Design the upper cover of a drone's body, which keeps water jets out and holds the sensor windows. Measure from the body's middle (x right, y forward) and its floor (z = 0). The floor is 140 mm wide from y = 70 to -100, then tapers through (±58, -121) to (±22, -125). A gasket squeezed to 0.5 mm lies on its edge; a nose closes the front at y = 70. Floor posts 19 mm high, with 1.8 mm holes, stand at (±50, 30) and (±50, -92).

Round glasses, 9 × 0.8 mm, go at z = 10.5: on both sides at y = ±60 and ±5.6, at the tail at x = ±47 and ±5.6. On top they go at (±40, -40), (±5.6, -40) and (±22, -21), with a 14 mm beacon at (0, -21) and an M10 button at (20, -88). Stay below z = 26. Outdoors, -20 to 50 °C; 20,000 a year.

Eighteen windows facing four ways decide how this cover is made. At 20,000 a year a PC-ABS moulding pays for three slides, which form the windows of both sides and the tail; those on top come with the main opening. Walls are 1.8 mm.

Each glass lies in a 9.2 mm pocket, 1.1 mm deep, so it ends 0.3 mm below the skin and is not the first thing to be scratched. The opening behind it is 7.4 mm, which leaves a 0.9 mm ledge for adhesive. The skin flares round each pocket to keep the view open. The tail slants by about 6° at its two outer windows, where a pocket of that depth would leave the glass's outboard edge 0.3 mm proud of the skin. These two pockets go 0.6 mm deeper, which brings that edge 0.3 mm below it too. The plain wall would leave them no ledge on the inboard side, so it is thickened behind pocket and flare, and the ledge is about 1 mm thick.

The thickening runs up into the roof and ends at the outer skin. A 2 mm block that stopped at z = 18.4, short of the sloping roof, would leave an undercut of up to 0.9 mm at its inboard end, which would hold the cover on the mould's core, and its outboard top corner would break through the skin by 0.3 mm.

Four bosses stand on the floor's posts at z = 19. They set the gasket's squeeze however hard the screws are driven, and the heads sink below the top at z = 23. The screw holes lie inside the gasket, and dry faces alone would let a jet drive water in, so each head is bedded in neutral silicone, afresh whenever the cover has been off.

CAD program (build123d, mm):

```python
"""Top deck. Heights count from the ground: the brief's z = 0, the upper face of the floor, is DECK_Z."""

from math import radians, sin, tan
from build123d import *

DRAFT = 1
WALL = 1.8  # moulded covers
GASKET = 0.5
DECK_Z = 385
TOP_Z = 408
HALF_W = 70
SEAM_Y = 70
DECK_PLAN = [(HALF_W, SEAM_Y), (HALF_W, -100), (58, -121), (22, -125)]
BUTTON_AT = (20, -88)
SIDE_EYES, END_EYES, FLAT_EYES, RANGER_EYES = 60, 47, 40, 5.6  # half the spacing of each pair of windows
DECK_EYE_Z = 395.5
UP_EYE_Y = -40
BEACON_OFF = 19
FILL_X = 22
WINDOW_D, WINDOW_CLEAR, SUNK, BEACON_D = 9, 7.4, -1.1, 14  # the glasses lie on a ledge under the skin
DECK_SCREWS = [(50, -92), (50, 30)]
ADD = Mode.ADD
CUT = Mode.SUBTRACT
ASIDE = Mode.PRIVATE
ALONG_X = Plane.YZ  # sketch in (y, z)
SIDE_VIEW = Plane.XZ  # sketch in (x, z), heights toward -y
CENTRE = [(0, 0)]


def rect(x0, x1, y0, y1):
    return [(x0, y0), (x1, y0), (x1, y1), (x0, y1)]


def about(x, y, w, h):
    return rect(x - w / 2, x + w / 2, y - h / 2, y + h / 2)


def both(points):
    """The points and their mirror images across the second axis."""
    return [*points, *((-x, y) for x, y in reversed(points))]


def slope(degrees):
    return tan(radians(degrees))


def turning(points):
    return 1 if sum(a[0] * b[1] - b[0] * a[1] for a, b in zip(points, [*points[1:], points[0]])) > 0 else -1


def inset(points, by):
    """A polygon with each side moved inward."""
    moved, by = [], by * turning(points)
    for k, p in enumerate(points):
        a, b = (Vector(p) - Vector(points[k - 1])).normalized(), (Vector(points[(k + 1) % len(points)]) - Vector(p)).normalized()
        mitre = (a + b) * (by / (1 + a.dot(b)))
        moved.append((p[0] - mitre.Y, p[1] + mitre.X))
    return moved


def rounded(points, r=0, z=0):
    """The lines and arcs of a polygon with its corners rounded by r (one radius, or one for each corner)."""
    order = turning(points)
    corners, radii = [Vector(*p, z) for p in points][::order], (r if isinstance(r, list) else [r] * len(points))[::order]
    turns = []
    for k, (p, radius) in enumerate(zip(corners, radii)):
        a, b = (corners[k - 1] - p).normalized(), (corners[(k + 1) % len(corners)] - p).normalized()
        half = radians(a.get_angle(b)) / 2
        turns.append([p + a * (radius / tan(half)), p + (a + b).normalized() * (radius / sin(half) - radius), p + b * (radius / tan(half))] if radius else [p])
    edges = []
    for turn, following in zip(turns, [*turns[1:], turns[0]]):
        edges += [Edge.make_three_point_arc(*turn)] if len(turn) > 1 else []
        edges.append(Edge.make_line(turn[-1], following[0]))
    return edges


def outline(points, r=0, z=0):
    return Face(Wire(rounded(points, r, z)))


def feature(solids, mode):
    if mode != ASIDE:
        add(solids, mode=mode)
    return solids


def pad(points, z0, z1, r=0, draft=DRAFT, on=Plane.XY, mode=ADD):
    """Extrudes a rounded polygon from z0 to z1; it narrows on the way by the draft."""
    if not draft:
        return feature(on.location * extrude(outline(points, r, z0), amount=z1 - z0, dir=(0, 0, 1), mode=ASIDE).solid(), mode)
    by = abs(z1 - z0) * slope(draft)
    convex = [turning([points[k - 1], p, points[(k + 1) % len(points)]]) * turning(points) for k, p in enumerate(points)]
    return feature(on.location * ruled([rounded(points, r, z0), rounded(inset(points, by), [max(r - by * c, 0.2) if r else 0 for c in convex], z1)]), mode)


def ruled(sketches):
    """A ruled loft, edge to edge, whose flat sides are true planes."""
    sides = [Shell.make_loft([Wire([a]), Wire([b])], ruled=True).face() for low, high in zip(sketches, sketches[1:]) for a, b in zip(low, high)]
    faces = [Face(f.outer_wire()) if f.geom_type != GeomType.PLANE and f.is_planar else f for f in sides]
    return Solid(Shell([Face(Wire(sketches[0])), *faces, Face(Wire(sketches[-1]))])).fix()


def slab(sketch, z0, z1, r=0, on=Plane.XY, mode=ADD):
    return pad(sketch, z0, z1, r, 0, on, mode)


def spin(profile, spots=CENTRE, r=0, on=Plane.XY, mode=ADD, arc=360):
    """Revolves a (radius, height) profile about each spot."""
    solid = revolve(Plane.XZ * outline(profile, r), Axis.Z, arc, mode=ASIDE).solid()
    return feature([on.location * Pos(x, y) * Rot(0, 0, -arc / 2) * solid for x, y in spots], mode)


def peg(spots, d, z0, z1, draft=DRAFT, on=Plane.XY, mode=ADD):
    return spin([(0, z0), (d / 2, z0), (d / 2 - abs(z1 - z0) * slope(draft), z1), (0, z1)], spots, on=on, mode=mode)


def bore(spots, d, z0, z1, draft=0, on=Plane.XY):
    return peg(spots, d, z0, z1, draft, on, CUT)


def faceted(levels, r=0, on=Plane.XY, mode=ADD):
    """A ruled loft through (height, polygon) levels, the polygons' corners rounded by r."""
    return feature(on.location * ruled([rounded(points, r, z) for z, points in levels]), mode)


SIDES = [Location(), Rot(0, 0, 180)]


def eye(spots, skin, on=Plane.XY, flare=13, glass=WINDOW_D, opening=WINDOW_CLEAR):
    """Seats for windows, flared toward the skin."""
    r, clear = glass / 2 + 0.1, opening / 2
    spin([(0, skin - 3.5), (clear, skin - 3.5), (clear, skin + SUNK), (r, skin + SUNK), (r, skin - 0.4), (flare / 2, skin + 0.1), (flare / 2 + 0.3, skin + 1.5), (0, skin + 1.5)], spots, on=on, mode=CUT)


def flat_eyes(on):
    """The windows that look straight up, and the beacon's hole; the plane lies on the skin."""
    eye(both([(FLAT_EYES, 0), (FILL_X, BEACON_OFF)]), 0, on)
    eye(both([(RANGER_EYES, 0)]), 0, on, 9.8)
    bore([(0, BEACON_OFF)], BEACON_D + 0.1, 1, -3, on=on)


UP_SKIN = Pos(0, UP_EYE_Y, TOP_Z)


def deck_plan():
    """The deck's outline, run on past its open front."""
    return both([(HALF_W, SEAM_Y + 20), *DECK_PLAN[1:]])


SIDE_SKIN = HALF_W - 0.2
DECK_SEAT = TOP_Z - 4  # the deck is screwed from above onto posts of its floor
REAR_SKINS = [(END_EYES, 121.5, 13), (RANGER_EYES, 124.8, 9.8)]  # x, distance behind the middle, flare; where the skin slants, it is taken at the glass's outboard edge

plan, low = deck_plan(), DECK_Z + GASKET
with BuildPart() as part:
    faceted([(low, plan), (TOP_Z - 5, inset(plan, 0.4)), (TOP_Z - 1.2, inset(plan, 3.2)), (TOP_Z, inset(plan, 7))], 8)
    backs = [pad(about(side * (END_EYES - 1), -122.5, 13, 6.8), TOP_Z, DECK_EYE_Z - 7, mode=ASIDE) for side in (1, -1)]  # left standing: the wall is thicker behind the windows that it meets at a slant
    add(faceted([(low - 1, inset(plan, WALL)), (TOP_Z - 5.6, inset(plan, WALL + 0.4)), (TOP_Z - 2.8, inset(plan, 4.3)), (TOP_Z - WALL, inset(plan, 7.4))], 6.5, mode=ASIDE) - backs, mode=CUT)
    slab(rect(-80, 80, SEAM_Y, 100), 380, 410, mode=CUT)
    peg(both(DECK_SCREWS), 8, TOP_Z - 1, DECK_SEAT)
    bore(both(DECK_SCREWS), 4.8, TOP_Z + 0.1, DECK_SEAT + WALL, 2)
    bore(both(DECK_SCREWS), 2.5, DECK_SEAT - 1, TOP_Z)  # neutral silicone under the heads seals these holes
    for side in SIDES:
        on = Plane(side * ALONG_X.location)
        eye(both([(SIDE_EYES, DECK_EYE_Z)]), SIDE_SKIN, on)
        eye(both([(RANGER_EYES, DECK_EYE_Z)]), SIDE_SKIN, on, 9.8)
    for x, skin, flare in REAR_SKINS:
        eye(both([(x, DECK_EYE_Z)]), skin, SIDE_VIEW, flare)
    flat_eyes(Plane(UP_SKIN))
    bore([BUTTON_AT], 10.2, TOP_Z + 1, TOP_Z - 3)

result = part.part
```
